In a lifting linkage, a rocking arm drives a tie rod through this pivot, which must stay in place for the machine's life without being watched. The arm is 15 mm thick, with a 20 mm reamed hole countersunk to 24.4 mm at 90 degrees on its inner face. The rod is 10 mm thick, runs 0.5 mm outside the arm's outer face, and has a dry composite bush of 16 mm bore. It pushes with up to 3.7 kN and swings 30 degrees each way. An inductive switch, its face 16.3 mm outside the arm, must find steel 1 to 4 mm away. The yearly need is 1,600.

The dry bush wants a hard, smooth journal, so the pin is turned from 16MnCr5, case hardened and ground to 15.96 mm. Its other end is 20.03 mm, a press fit in the arm.

A press fit alone could creep. The pin therefore goes in from behind until a 45 degree head seats in the countersink, just under the surface. A circlip outside the rod stops it from going back, and gives the rod 0.7 mm of end play.

The rod's push acts 5.5 mm outside the arm: 3,700 x 5.5 = 20 N m, or 51 MPa in the journal. The bush sees 3,700 / (16 x 10) = 23 MPa.

The groove is 15.2 mm across, and the pin ends 13.8 mm outside the arm. That leaves 2.5 mm to the switch. Each step has a lead-in for pressing.

The model, in FreeCAD:

```python
"""Tie pin."""

import FreeCAD as App
import Part
from FreeCAD import Vector

LINK_T = 15
PLAY = 0.5
PIN_D = 20
PIN_COUNTERSINK = 24.4
TIE_D = 16
TIE_T = 10
CHEEK_T = 6
CHEEK_BORE = 18
FORK_T = 2 * (LINK_T + PLAY) + CHEEK_T
CRANK_FACE = 25
RUN_FIT = 0.04
PIN_PRESS = 0.03
CIRCLIPS = {20: (19, 1.2), 16: (15.2, 1)}  # DIN 471: the groove, and the ring's thickness


def turn(*profile):
    """Revolves a half section of (radius, z) about z."""
    points = [Vector(r, 0, z) for r, z in profile]
    face = Part.Face(Part.makePolygon(points + points[:1]))
    return face.revolve(Vector(0, 0, 0), Vector(0, 0, 1), 360)


PINS = {"Link pin": (LINK_T, PIN_D, LINK_T), "Crank pin": (CRANK_FACE, PIN_D, LINK_T),
        "Tie pin": (LINK_T, TIE_D, TIE_T), "Boss pin": (FORK_T, TIE_D, TIE_T), "Long link pin": (FORK_T, TIE_D, TIE_T)}


def pin_steps(piece):
    """A pin's ground diameters from the head on, and where each ends; the host's outer face is at 0. The long link pin is a sister of this one
    for a forked arm: it is pressed into both cheeks, and a second rod runs on it between them."""
    length, d, _ = PINS[piece]
    fork = [(PIN_D + PIN_PRESS, LINK_T - length), (PIN_D - RUN_FIT, -CHEEK_T - 0.3), (CHEEK_BORE + PIN_PRESS, 0)]
    return (fork if piece == "Long link pin" else [(PIN_D + PIN_PRESS, 0)]) + [(d - RUN_FIT, pin_groove(piece)[2] + d / 8)]


def pin_groove(piece):
    """The circlip groove's diameter and sides: the link has 0.7 of end play."""
    _, d, link_t = PINS[piece]
    return CIRCLIPS[d][0], link_t + PLAY + 0.2, link_t + PLAY + 0.3 + CIRCLIPS[d][1]


def pin_section(piece):
    """Pressed in from behind until its sunk head seats; with a circlip beyond the link, it can't creep out either way. Each step has a lead-in."""
    length, steps, sunk, (groove, z0, z1) = PINS[piece][0], pin_steps(piece), PIN_COUNTERSINK / 2, pin_groove(piece)
    seat, r, end = steps[0][0] / 2, steps[-1][0] / 2, steps[-1][1]
    section = [(0, 0.1 - length), (sunk - 0.5, 0.1 - length), (sunk - 0.5, 0.5 - length), (seat, sunk - seat - length)]
    for (d, z), (on, _) in zip(steps, steps[1:]):
        section += [(d / 2, z - 0.5), *[(d / 2 - 0.3, z)] * (d - on > 1), (on / 2, z)]
    return section + [(r, z0), (groove / 2, z0), (groove / 2, z1), (r, z1), (r, end - 0.6), (r - 0.6, end), (0, end)]


piece = "Tie pin"

pin = turn(*pin_section(piece))

result = pin
Part.show(result)
```
